This shaft joins a robot vacuum's wheel to the last gear of its drive. Distances run outboard from the face of the wheel hub on which the shaft's inboard end must stop.

- 0 to 7.5: hub, bore 4.95 mm, to be driven without slip
- 18 to 21: sintered bush, bore 5.06 mm
- 21.2 to 28.8: gear, bore 3.92 mm, to be driven without slip
- 29.3 to 32.3: sintered bush, bore 4.06 mm; the housing closes just behind it

The shaft goes in from the wheel's side, through the first bush, and the gear is then pressed on from the other end. Inboard of the hub there is 2.5 mm before the wheel's own face.

The tyre's load acts at 6.5. It is 10 N in normal driving and 100 N when the robot is set down hard. Torque peaks at 0.55 N m. Floors may be damp. We need 400,000 a year.

The worst section is the step just past the first bush, where the shaft thins to 4 mm. At the bush the bending moment is 100 N × 13 mm = 1,300 N mm; at the step 1,300 × 9.7 / 11.3 = 1,120 N mm is left, or 178 MPa, which cold-headed C10C steel carries. The 0.55 N m adds 44 MPa of shear in the 4 mm end.

A head of 8 × 1.5 mm stops the shaft against the hub and stays inside the wheel's face. The shank is 5 mm thick up to 21.1 mm, just past the first bush, and 4 mm from there to its end at 32 mm. The step matters for assembly: the knurl that grips the gear sits on the thinner part, so it passes through hub and bush without touching them. A second knurl grips the hub.

At 400,000 a year heading beats turning. A first blow extrudes the thin end and a second forms the head, with almost no waste. Nickel plating keeps off rust.

CAD program (build123d, mm):

```python
"""Axle. Its two knurls, under the hub and under the gear, are not modelled."""

from build123d import *

AXLE_D = 5
AXLE_END_D = 4


def poly(*points):
    """A closed outline; an entry of four numbers is an arc through the first point to the second."""
    edges, here = [], points[-1][-2:]
    for point in points:
        edges.append(Edge.make_line(here, point) if len(point) == 2 else Edge.make_three_point_arc(here, point[:2], point[2:]))
        here = point[-2:]
    face = Face(Wire(edges))
    return Sketch([face if face.normal_at().Z > 0 else -face])


def turned(*profile, at=((0, 0),)):
    """A profile in radius and height, revolved about upright axes."""
    solid = Solid.revolve(Plane.XZ * poly(*profile).face(), 360, Axis.Z)
    return Part([Pos(*place) * solid for place in at])


AXLE_HEAD, AXLE_STEP, AXLE_LENGTH = (8, 1.5), 21.1, 32  # past the inner bush it steps down, so that the gear's knurl clears hub and bush


def axle_profile():
    r, end, (head, high) = AXLE_D / 2, AXLE_END_D / 2, AXLE_HEAD
    return [(0, -high), (head / 2 - 0.3, -high), (head / 2, 0.3 - high), (head / 2, 0), (r, 0), (r, AXLE_STEP - 0.3), (end, AXLE_STEP), (end, AXLE_LENGTH - 0.5), (end - 0.4, AXLE_LENGTH), (0, AXLE_LENGTH)]


with BuildPart() as axle:
    add(turned(*axle_profile()))

result = axle.part
```
